This cover closes the belt drive under a servo cylinder. Datum: the screw axis, at the joint face of the plate above; the motor lies toward -y.

- Plate: 94 x 200 mm, from y = +47 to -153, corners R6.
- M6 screws come down through it at (±41, 41) and (±41, -147) and reach 10.5 mm below the joint.
- Holes for 3 mm dowels, 3.1 wide and 4 deep, at (±43, -53).
- Screw pulley at the origin: 62 mm across, down to 30 mm. Its washer and end screw, 22 mm across, go down to 41 mm.
- Motor pulley with belt at (0, -94.5): 41 mm across, down to 28 mm, sliding 3 mm each way in y.

The 12 kg cylinder may be stood on the cover. Indoors, workshop dust. The cover comes off for belt changes. We need 600 a year.

The deepest moving piece is the end screw at 41 mm, so I make the pocket 43 deep over a 7 mm floor, 50 mm in all. The floor also carries the standing cylinder.

At 600 a year I mill it from 6061 plate and anodise it. A casting would need a tool, and its joint face, threads and dowel holes would still be machined.

The walls are 8 mm, which leaves 2.5 mm on each side of a dowel pressed into their middle. That makes the pocket 78 mm wide, 8 mm clear of the large pulley at each side. The pocket's corners are R12 for two reasons: a 20 mm cutter can run round them at this depth, and 4.8 mm of metal stays between each M6 thread and the pocket. The threads are 13 mm deep for 10.5 mm of screw. Both rims have a 0.5 mm chamfer.

The model, in FreeCAD:

```python
"""Belt cover. The origin is on the screw axis at the underside of the floor; the joint face is at z = 50, and the pocket opens upward."""

import FreeCAD as App
import Part
from FreeCAD import Vector

cover_h = 50
edge = 0.5
TAP_DRILL = {4: 3.3, 5: 4.2, 6: 5, 8: 6.8}
dowel_tight = 2.98
dowel_in = 5
housing_w, housing_l, housing_r = 94, 200, 6
housing_y = housing_w / 2 - housing_l / 2
cover_wall, cover_floor, cover_pocket_r = 8, 7, 12
cover_screw = 6
cover_tap = 13
cover_drill = 17
cover_holes = [(sx * (housing_w / 2 - housing_r), housing_y + sy * (housing_l / 2 - housing_r)) for sy in (-1, 1) for sx in (-1, 1)]
cover_dowels = [(s * (housing_w - cover_wall) / 2, housing_y) for s in (-1, 1)]


def hole(shape, x, y, radius, depth):
    """Cut a blind hole down from the joint face."""
    return shape.cut(Part.makeCylinder(radius, depth, Vector(x, y, cover_h - depth)))


def tapped_hole(shape, x, y, size, thread_depth, drill_depth):
    shape = hole(shape, x, y, size / 2, thread_depth)
    return hole(shape, x, y, TAP_DRILL[size] / 2, drill_depth)


def rounded_block(width, length, radius, z, height):
    """A block centred on the housing, with rounded upright edges."""
    block = Part.makeBox(width, length, height, Vector(-width / 2, housing_y - length / 2, z))
    return block.makeFillet(radius, [e for e in block.Edges if e.BoundBox.ZLength > height / 2])


cover = rounded_block(housing_w, housing_l, housing_r, 0, cover_h)
pocket = rounded_block(housing_w - 2 * cover_wall, housing_l - 2 * cover_wall, cover_pocket_r, cover_floor, cover_h)
cover = cover.cut(pocket)

levels = [e for e in cover.Edges if abs(e.CenterOfMass.z) < 1e-4 or abs(e.CenterOfMass.z - cover_h) < 1e-4]
cover = cover.makeChamfer(edge, levels)

for x, y in cover_holes:
    cover = tapped_hole(cover, x, y, cover_screw, cover_tap, cover_drill)
for x, y in cover_dowels:
    cover = hole(cover, x, y, dowel_tight / 2, dowel_in + 1)

result = cover
Part.show(result)
```
